A technician must be able to take a motor's driver board out of a closed tower in one move. Your part closes the opening and carries that board on its inner side. Measure from the opening's centre. The opening is 50 wide and 40 high in a flat, 3 mm aluminium wall, with M3 threads 25 above and 25 below the centre. The board is 44 wide and 33 high. It stands on two M3 standoffs, 8 long, at 18 left and right of the centre. On the outside, a socket leaves 37 free above the centre and another 48 below; the flat wall ends 38 to each side. There is no load but the board's few grams. Oil, solvent and dilute alkali may run down the wall. Two towers a machine make 100 a year.

A flat plate does everything here, so it is laser cut from 2 mm aluminium sheet and needs no bend.

At 60 x 60 it overlaps the opening by 5 at the sides and by 10 above and below, where the wall's two screws sit. It keeps clear of both sockets and of the wall's edges. The corners are rounded to 5.

Four holes of 3.4 are cut in the same pass. Two take the screws into the wall. The other two take screws from outside into the board's standoffs, so the board comes away with the plate once the wall's screws are out. It passes the opening with 3 to spare on each side.

Powder coating protects the aluminium from alkali.

CAD program (build123d, mm):

```python
"""Tower hatch. Carries the lift's driver board, which comes out with it."""

from build123d import *

CLEAR = {3: 3.4, 4: 4.5, 5: 5.5, 6: 6.6}
DRIVER_HOLES = [(-18, 0), (18, 0)]
HATCH_T = 2
TOWER_HATCH = (60, 60)
TOWER_HATCH_SCREWS = [(0, -25), (0, 25)]
HIGH = (Align.CENTER, Align.CENTER, Align.MAX)
FACING = {"+z": Rot(0, 0, 0), "-z": Rot(180, 0, 0), "+x": Rot(0, 90, 0), "-x": Rot(0, -90, 0), "+y": Rot(-90, 0, 0), "-y": Rot(90, 0, 0)}


def on(face, level, points):
    """Places on a face that looks toward `face`; the points give the two other coordinates, in the order x, y, z."""
    k = "xyz".index(face[1])
    return [Pos(*p[:k], level, *p[k:]) * FACING[face] for p in map(tuple, points)]


def hole(places, d, depth, lead_in=0):
    with Locations(*places):
        Cylinder(d / 2, depth, align=HIGH, mode=Mode.SUBTRACT)
        if lead_in:
            Cone(d / 2, d / 2 + lead_in, lead_in, align=HIGH, mode=Mode.SUBTRACT)


def hatch(size, *holes):
    with BuildPart() as plate:
        with BuildSketch():
            RectangleRounded(*size, 5)
        extrude(amount=HATCH_T)
        for d, points in holes:
            hole(on("+z", HATCH_T, points), CLEAR[d], HATCH_T)
    return plate.part


result = hatch(TOWER_HATCH, (3, TOWER_HATCH_SCREWS + DRIVER_HOLES))
```
